A robot's wrist is a fork that swings on the end of the forearm. This part is the pivot between them.

Datum: the forearm's middle plane, along the pivot's axis.

- Fork: near cheek from 85 to 125 mm, far cheek from 85 to 135, bored 60 H7.
- The near cheek has a recess 101 mm across and 8 mm deep, with four M6 threads on a 79 mm circle. Nothing may stand proud of it.
- The far cheek has a recess 78 mm across, its floor at 112 mm, for an M50x1.5 locknut, 11 mm thick. A sleeve, 50 mm inside and 36.5 long, fills its bore.
- Forearm: two roller bearings, 50 x 90 x 28 mm, from 48 to 76 mm each side, with a spacer between.
- The worst load is 34 kN on the far bearing, in a stop.
- It goes in from the near side, and must come out again after years in dust.
- 300 a year.

Everything is put on from one end, so the pin steps down that way: an 8 mm head, a 60 mm shank, a 50 mm seat and the M50x1.5 thread.

The shank fills the near cheek and ends at 76 mm, where its shoulder meets the first bearing. From there the locknut clamps bearing, spacer, bearing and sleeve as one stack. The seat is 188.5 mm long to match, and the sleeve ends 0.5 mm proud of the far recess's floor, so the nut cannot pinch the fork.

At the far bearing, 34 kN about 36 mm from the cheek's support gives at most 1.2 kN m, or 100 MPa in a 50 mm shaft. 42CrMo4 bears that easily.

The head, 98 mm across, sits flush under four countersunk M6 screws, which keep the pin from turning. An M10 thread in its centre takes a puller. The pin is turned from bar and drilled in a jig, and its bearing seat is ground.

CAD program (build123d, mm):

```python
"""Wrist pin. z = 0 is the underside of its head, 117 mm to the near side of the forearm's middle plane, and +z points away from that plane."""

import math
from dataclasses import dataclass
from build123d import *

PLAY = 0.04  # off a pilot or pin that slides into its H7 bore
LEAD_IN = 1
PITCH = {3: 0.5, 4: 0.7, 5: 0.8, 6: 1, 8: 1.25, 10: 1.5, 12: 1.75, 16: 2, 20: 2.5}
CLEAR = {4: 4.5, 5: 5.5, 6: 6.6, 8: 9, 10: 11, 12: 13.5, 16: 17.5, 20: 22, 24: 26}
SINK = {6: 13.5, 8: 18}  # ISO 10642


def polar(radius, angle, centre=(0, 0)):
    return (centre[0] + radius * math.cos(math.radians(angle)), centre[1] + radius * math.sin(math.radians(angle)))


def circle_of(pcd, count, start=0):
    return tuple(polar(pcd / 2, start + 360 * k / count) for k in range(count))


def up(point, z):
    """The plane at (x, y) and z that faces up."""
    return Plane((*point, z), (1, 0, 0), (0, 0, 1))


ORIGIN = (0, 0)


def outline(corners, inset=0):
    """A face of lines and tangent arcs through corners (x, y), (x, y, radius) or, for a round end about its centre, (x, y, radius, mark), anticlockwise."""
    circles = [(Vector(c[0], c[1]), c[2] if len(c) == 4 else 0) for c in corners]
    headings = [math.atan2((b - a).Y, (b - a).X) + math.asin((ra - rb) / (b - a).length) for (a, ra), (b, rb) in zip(circles, circles[1:] + circles[:1])]

    def right(heading):
        return Vector(math.sin(heading), -math.cos(heading))

    arcs = []
    for k, (corner, (centre, radius)) in enumerate(zip(corners, circles)):
        come, turn = headings[k - 1], (headings[k] - headings[k - 1]) % math.tau
        if len(corner) == 3:
            turn = (turn + math.pi) % math.tau - math.pi
            radius = math.copysign(corner[2], turn)
            centre = centre - right(come + turn / 2) * (radius / math.cos(turn / 2))
        arcs.append([centre + right(come + turn * f) * (radius - inset) for f in (0, 0.5, 1)] if radius else [centre])
    edges = []
    for arc, following in zip(arcs, arcs[1:] + arcs[:1]):
        if len(arc) == 3:
            edges.append(Edge.make_three_point_arc(*arc))
        edges.append(Edge.make_line(arc[-1], following[0]))
    return Face(Wire(edges))


def profile(corners):
    """A half section (radius, z), for revolving about Z."""
    return Plane.XZ * outline(corners)


def rod(plane, d, z0, z1):
    return Solid.make_cylinder(d / 2, z1 - z0, plane.offset(z0))


@dataclass(frozen=True)
class Seat:
    """A round face, recess or bore, cut from `above` the plane to `depth` under it. A fit is finished to IT7 and has a lead-in."""

    name: str
    plane: Plane
    d: float
    depth: float = 0
    above: float = 0
    island: float = 0
    fit: bool = False

    def tools(self):
        cut = rod(self.plane, self.d, -self.depth, self.above)
        if self.island:
            return [cut - rod(self.plane, self.island, -self.depth, self.above)]
        if self.fit:
            return [cut + Solid.make_cone(self.d / 2, self.d / 2 + LEAD_IN, LEAD_IN, self.plane.offset(-LEAD_IN))]
        return [cut]


@dataclass(frozen=True)
class Holes:
    """A pattern of holes: "drill", "ream" or "tap". A blind thread is drilled three pitches deeper."""

    name: str
    plane: Plane
    points: tuple
    d: float
    depth: float
    how: str = "drill"
    through: bool = False
    fine: float = 0
    sink: float = 0
    counterbore: tuple = ()

    @property
    def pitch(self):
        return self.fine or PITCH[self.d]

    def places(self, lift=0):
        return [self.plane.location * Pos(x, y, lift) for x, y in self.points]

    def tools(self):
        r, side = self.d / 2, []
        if self.how == "tap" and not self.through:
            side = [(r - self.pitch / 2, -self.depth - 3 * self.pitch), (r - self.pitch / 2, -self.depth)]
        side.append((r, -self.depth))
        if self.sink:
            side += [(r, r - self.sink / 2), (self.sink / 2, 0)]
        elif self.counterbore:
            side += [(r, -self.counterbore[1]), (self.counterbore[0] / 2, -self.counterbore[1])]
        tool = Solid.revolve(profile([(0, side[0][1]), *side, (side[-1][0], 0.5), (0, 0.5)]), 360, Axis.Z)
        return [place * tool for place in self.places()]


def machine(*features):
    """Cuts the features from the part that is being built."""
    add([tool for feature in features for tool in feature.tools()], mode=Mode.SUBTRACT)


def turned(section, *features):
    with BuildPart() as piece:
        revolve(profile(section), Axis.Z)
        if features:
            machine(*features)
    return piece.part


PIVOT_BEARING = (50, 90, 28)  # spherical roller bearing BS2-2210-2RS: C0 108 kN
KM10 = (50, 70, 11)
FORK_OUT = 125
FORK_BORE, HEAD_T, NUT_RECESS = 60, 8, (78, 13)
BIG_HEAD, SMALL_HEAD = 130, 98
HEAD_SCREWS = circle_of(79, 4, 45)
FORE_FACE = 80
PIVOT_DEPTH = 32


def threaded_end(d, pitch, shoulder, length):
    """From the tip of a locknut's thread, over its relief, up to the seat that ends at `shoulder`."""
    r, tip, relief = d / 2, shoulder - length, 0.8 * pitch
    return [(r - pitch, tip), (r, tip + pitch), (r, shoulder + 1 - 2 * pitch), (r - relief, shoulder + 1 - 2 * pitch), (r - relief, shoulder + 1), (r, shoulder + 1)]


@dataclass(frozen=True)
class Pin:
    """A flanged pin: its head stands on z = 0; under it a shank, a bearing seat and a thread for a locknut."""

    head_d: float
    shank_d: float
    shank_l: float
    seat_l: float
    nut: tuple
    pitch: float = 1.5

    @property
    def shoulder(self):
        return -self.shank_l - self.seat_l

    @property
    def thread(self):
        return {"male": True, "d": self.nut[0], "pitch": self.pitch, "from": [0, 0, self.shoulder - self.nut[2] - 2], "to": [0, 0, self.shoulder + 1 - 2 * self.pitch]}

    @property
    def section(self):
        end, shank, head = threaded_end(self.nut[0], self.pitch, self.shoulder, self.nut[2] + 2), (self.shank_d - PLAY) / 2, self.head_d / 2
        body = [(self.nut[0] / 2, -self.shank_l), (shank - 1, -self.shank_l), (shank, 1 - self.shank_l), (shank, 0), (head, 0), (head, HEAD_T - 1), (head - 1, HEAD_T)]
        return [(0, end[0][1]), *end, *body, (0, HEAD_T)]


PIN_CUTS = [
    Holes("head screws", up(ORIGIN, HEAD_T), HEAD_SCREWS, CLEAR[6], HEAD_T, through=True, sink=SINK[6]),
    Seat("centre recess", up(ORIGIN, HEAD_T), 34, 2),
    Holes("puller thread", up(ORIGIN, HEAD_T - 2), (ORIGIN,), 10, 15, "tap"),
]
FORE_SEAT = FORE_FACE - PIVOT_DEPTH
FORK_SHANK = FORK_OUT - HEAD_T - FORE_SEAT - PIVOT_BEARING[2]
SLEEVE_L = FORK_OUT - NUT_RECESS[1] + 0.5 - FORE_SEAT - PIVOT_BEARING[2]
TAIL_PIN = Pin(BIG_HEAD, FORK_BORE, FORK_SHANK, 2 * (FORE_SEAT + PIVOT_BEARING[2]) + SLEEVE_L, KM10)
WRIST_PIN = Pin(SMALL_HEAD, FORK_BORE, FORK_SHANK, TAIL_PIN.seat_l, KM10)

result = turned(WRIST_PIN.section, *PIN_CUTS)
```
